- A guard is needed between cables and a spinning hollow shaft in a robot's forearm-roll joint.
- Datum: the reducer's output face; distances run toward its input.
- The output has a 54.9 mm bore from 0 to 12 mm. The input shaft has a 56 mm bore from 14 to 106 mm and spins at up to 3,500 rpm. A fixed cover with a 56 mm hole stands from 108 to 113 mm.
- The forearm bolts against the output face. It has a recess there, 62 mm across and 3 mm deep, and a 54 mm cable way behind.
- The guard turns with the forearm, 155° each way.
- A 21 mm welding cable and several thin motor cables twist inside; leave them a passage of at least 45 mm.
- Yearly need: 1,000.

The cables must never touch the spinning bore, and the guard has to fit in what the bores leave. I turn it from acetal tube: it slides well, so a light touch on the shaft or a rubbing cable does little harm.

The tube is 54.8 mm outside and 50 mm inside, a 2.4 mm wall. That leaves 0.6 mm all round to the spinning shaft and to the cover's hole, and 5 mm more passage than asked.

A collar, 61.8 mm across and 3 mm thick, fills the forearm's recess. The output face traps it there when the forearm is bolted on, so the sleeve needs no screws and turns with the forearm.

The whole piece is 121 mm long. Its free end stands 5 mm past the cover, so the cables leave clear of that edge too. Both mouths have 0.8 mm chamfers where the cables bend over them.

CAD program (build123d, mm):

```python
"""J4 sleeve: the guard in the forearm-roll joint. z = 0 is the collar's face on the floor of the forearm's recess; the reducer's output face lies at z = 3, and z runs toward its input."""

import math
from typing import NamedTuple
from build123d import *

LEAD_IN = 0.5
J4_BORE = 50
PITCHES = {3: 0.5, 4: 0.7, 5: 0.8, 6: 1, 8: 1.25, 10: 1.5, 12: 1.75, 16: 2}


def along(way):
    """The unit vector of "+X", "-Y" and so on."""
    return Vector(*(float(way[-1] == a) for a in "XYZ")) * (-1 if way[0] == "-" else 1)


def point(way, level, spot=(0, 0)):
    """A spot on a plane square to an axis: (y, z) across X, (x, z) across Y, (x, y) across Z."""
    u, v = spot
    return Vector({"X": (level, u, v), "Y": (u, level, v), "Z": (u, v, level)}[way[-1]])


def polar(radius, angle, centre=(0, 0)):
    return centre[0] + radius * math.cos(math.radians(angle)), centre[1] + radius * math.sin(math.radians(angle))


def rim(way, level, circles, grow=0.0):
    """The outline that runs anticlockwise round circles (u, v, radius) on their tangents, grown all round."""
    if len(circles) == 1:
        return Wire.make_circle(circles[0][2] + grow, Plane(point(way, level, circles[0][:2]), z_dir=along(way[-1])))
    pairs = list(zip(circles, circles[1:] + circles[:1]))
    normals = [math.degrees(math.atan2(b[1] - a[1], b[0] - a[0]) - math.acos((a[2] - b[2]) / math.dist(a[:2], b[:2]))) for a, b in pairs]
    edges = []
    for k, (a, b) in enumerate(pairs):
        start, end = normals[k - 1], normals[k]
        sweep = (end - start) % 360 if a[2] > 0 else -((start - end) % 360)
        arc = [point(way, level, polar(a[2] + grow, t, a)) for t in (start, start + sweep / 2, end)]
        edges += [Edge.make_three_point_arc(*arc), Edge.make_line(arc[2], point(way, level, polar(b[2] + grow, end, b)))]
    return Wire(edges)


def prism(way, circles, start, end, grow=0.0):
    return Solid.extrude(Face(rim(way, start, circles, grow)), along(way[-1]) * (end - start))


def spun(way, profile, centre=(0, 0)):
    """A profile of (radius, level) or (radius, level, corner radius), revolved about an axis through centre."""
    spots = [point(way, p[1], (centre[0], centre[1] - p[0])) for p in profile]
    section = Face(Wire.make_polygon(spots))
    for p, spot in zip(profile, spots):
        if len(p) > 2:
            section = section.fillet_2d(p[2], [section.vertices().sort_by_distance(spot)[0]])
    return Solid.revolve(section, 360, Axis(point(way, 0, centre), along(way[-1])))


def broken(*profile, edge=LEAD_IN):
    """A turned profile of (radius, z), anticlockwise, with a lead-in on each square outside corner."""
    out = []
    for k, here in enumerate(profile):
        a, b = (Vector(*profile[i % len(profile)]) - Vector(*here) for i in (k - 1, k + 1))
        if here[0] and b.cross(a).Z > 0 and abs(a.dot(b)) < 1e-6 and min(a.length, b.length) > 2.5 * edge:
            out += [(here[0] + v.X * edge / v.length, here[1] + v.Y * edge / v.length) for v in (a, b)]
        else:
            out.append(here)
    return out


class Pad(NamedTuple):
    """A face that is milled flat within an outline."""
    name: str
    way: str
    level: float
    outline: list
    height: float = 6

    def solids(self):
        return [prism(self.way, self.outline, self.level, sunk(self, -self.height))]


class Pocket(NamedTuple):
    name: str
    way: str
    level: float
    outline: list
    depth: float

    def solids(self):
        return [prism(self.way, self.outline, self.level, sunk(self, self.depth))]


class Bore(NamedTuple):
    """A round recess; a fit is H7 and has a lead-in."""
    name: str
    way: str
    level: float
    centre: tuple
    d: float
    depth: float
    fit: bool = False

    def solids(self):
        r = self.d / 2
        mouth = [(r + LEAD_IN, 0), (r, LEAD_IN)] if self.fit else [(r, 0)]
        return [spun(self.way, [(a, sunk(self, b)) for a, b in [(0, 0), *mouth, (r, self.depth), (0, self.depth)]], self.centre)]


class LeadIn(NamedTuple):
    """A 60 degree cone in the mouth of a bore, d across at the face."""
    name: str
    way: str
    level: float
    centre: tuple
    d: float

    @property
    def depth(self):
        return self.d / 2 / math.tan(math.radians(30))

    def solids(self):
        return [spun(self.way, [(0, self.level), (self.d / 2, self.level), (0, sunk(self, self.depth))], self.centre)]


class Holes(NamedTuple):
    """Holes that are "drilled" through, "flat" at the bottom, "reamed" or "tapped"."""
    name: str
    way: str
    level: float
    spots: list
    d: float
    depth: float
    kind: str = "drilled"
    fine: float = 0  # a fine pitch

    def solids(self):
        return [spun(self.way, [(r, sunk(self, z)) for r, z in hole_profile(self.d, self.depth, self.kind, self.fine)], spot) for spot in self.spots]


class Stud(NamedTuple):
    """A "tapped", "reamed" or plain "blind" hole in a slanted face, drilled in a jig."""
    at: Vector
    out: Vector
    d: float
    depth: float
    kind: str = "tapped"

    def place(self):
        return Plane(self.at, z_dir=self.out).location

    def solids(self):
        return [spun("Z", [(r, -z) for r, z in hole_profile(self.d, self.depth, "flat" if self.kind == "reamed" else self.kind)]).moved(self.place())]


class Groove(NamedTuple):
    """A groove that is turned round Z."""
    floor: float
    rim: float
    level: float
    width: float

    def solids(self):
        return [spun("Z", [(self.floor, self.level), (self.rim, self.level), (self.rim, self.level + self.width), (self.floor, self.level + self.width)])]


def sunk(feature, depth):
    """The level that lies depth under a feature's face."""
    return feature.level + (depth if feature.way[0] == "-" else -depth)


def pilot_hole(d, depth, kind, fine=0):
    """Diameter and depth of the drill that goes before a tap or a reamer."""
    if kind == "tapped":
        pitch = fine or PITCHES[d]
        return round(d - pitch + 0.01, 1), depth + 3 * pitch
    return (d - 0.2, depth + 1) if kind == "reamed" else (d, depth)


def hole_profile(d, depth, kind, fine=0):
    if kind in ("drilled", "flat"):
        return [(0, 0), (d / 2, 0), (d / 2, depth), (0, depth)]
    if kind == "blind":
        return [(0, 0), (d / 2, 0), (d / 2, depth), (0, depth + 0.3 * d)]
    core, deep = pilot_hole(d, depth, kind, fine)
    return [(0, 0), (d / 2, 0), (d / 2, depth), (core / 2, depth), (core / 2, deep), (0, deep + core / 2 * math.tan(math.radians(20)))]


def machine(features):
    """Cuts the features from the part that is being built: faces and recesses first, then the holes."""
    for kinds in ((Pad, Pocket, Bore, LeadIn, Groove), (Holes, Stud)):
        cutters = [solid for feature in features if isinstance(feature, kinds) for solid in feature.solids()]
        if cutters:
            add(cutters, mode=Mode.SUBTRACT, clean=False)


J4_SLEEVE = broken((J4_BORE / 2, 0), (30.9, 0), (30.9, 3), (27.4, 3), (27.4, 121), (J4_BORE / 2, 121), edge=0.8)
profile = J4_SLEEVE
features = ()

with BuildPart() as piece:
    with BuildSketch(Plane.XZ):
        Polygon(*profile, align=None)
    revolve(axis=Axis.Z)
    machine(features)

result = piece.part
```
